Design the seal between a servo motor's connector box and the flat pad beneath it, for IP54 and a housing that runs at about 100 °C. The box's foot is 57 mm wide and 38 long, but only 46 wide over the first 6.5 mm from the front. Four metal feet hold it 0.8 mm off the pad; they start 22 mm either side of the middle and are 7 mm long, centred 10 and 34.5 mm back. The box's hollow is 40 mm wide from 3.3 to 35 mm back, and 51 wide from 15.75 to 28.75. Leads pass through two metal-edged openings in the pad, 17 x 9 mm at +10.5 and 18 x 9 at -10.5, both centred 29.8 mm back. 6,000 a year.

The gap is fixed at 0.8 mm by the feet, so a 1 mm sheet is squeezed by 20%. Silicone keeps its spring at 100 °C, and a steel-rule die cuts the whole outline and both windows in one stroke.

Between the feet the gasket is 43.4 mm wide, which leaves 0.3 mm of play to each foot; if it crept under one, the box would stand crooked. In the middle, clear of the feet, it widens to the full 57 mm to cover the rim round the wider part of the hollow. The four inner corners where it widens are sharp, which keeps the full play: with the outer corners' 1 mm radius they would come within 0.01 mm of the feet's square corners, and the squeezed sheet would get caught under them. The narrowest sealing land is about 1.7 mm, beside the feet, so the sheet must lie straight.

The windows are 16 x 8 and 17 x 8 mm, half a millimetre smaller all round than the openings. That soft lip keeps the leads off the metal edges.

CAD program (CadQuery, mm):

```python
"""Box gasket. As cut, before the box squeezes it."""

import cadquery as cq

FRONT_L = 35.5
STACK_L = 50.8
STACK_END = -FRONT_L - STACK_L
CAST_R = 2
POWER_WAY, SIGNAL_WAY = (10.5, 50, 17, 9), (-10.5, 50, 18, 9)  # across, back from the end of the stator stack (20.2 ahead of the box's front face), width, length: the plugs on the leads drop through too
BOX_AT = -106.5  # its front face
BOX_W, BOX_L = 57, 38
GASKET_T, GASKET_PLAY = 1, 0.3
GASKET_LIP = 0.5  # keeps the leads off the metal
FOOT_X = 22
FOOT_L = 7
BOX_SCREW_Y = (10, 34.5)


def pad_spot(across, back):
    """A place on the rear housing, in the coordinates of box and gasket."""
    return across, back + BOX_AT - STACK_END


def rounded_sheet(x, y, width, length, radius):
    return (
        cq.Workplane("XY")
        .center(x, y)
        .rect(width, length)
        .extrude(GASKET_T)
        .edges("|Z")
        .fillet(radius)
    )


gasket = rounded_sheet(0, BOX_L / 2, 2 * (FOOT_X - GASKET_PLAY), BOX_L, 1)
gasket = gasket.union(
    rounded_sheet(0, sum(BOX_SCREW_Y) / 2, BOX_W, BOX_SCREW_Y[1] - BOX_SCREW_Y[0] - FOOT_L - 2 * GASKET_PLAY, 1)
)  # the four inner corners stay sharp, clear of the feet
for across, back, width, length in (POWER_WAY, SIGNAL_WAY):
    gasket = gasket.cut(
        rounded_sheet(*pad_spot(across, back), width - 2 * GASKET_LIP, length - 2 * GASKET_LIP, CAST_R - GASKET_LIP)
    )

result = gasket
```
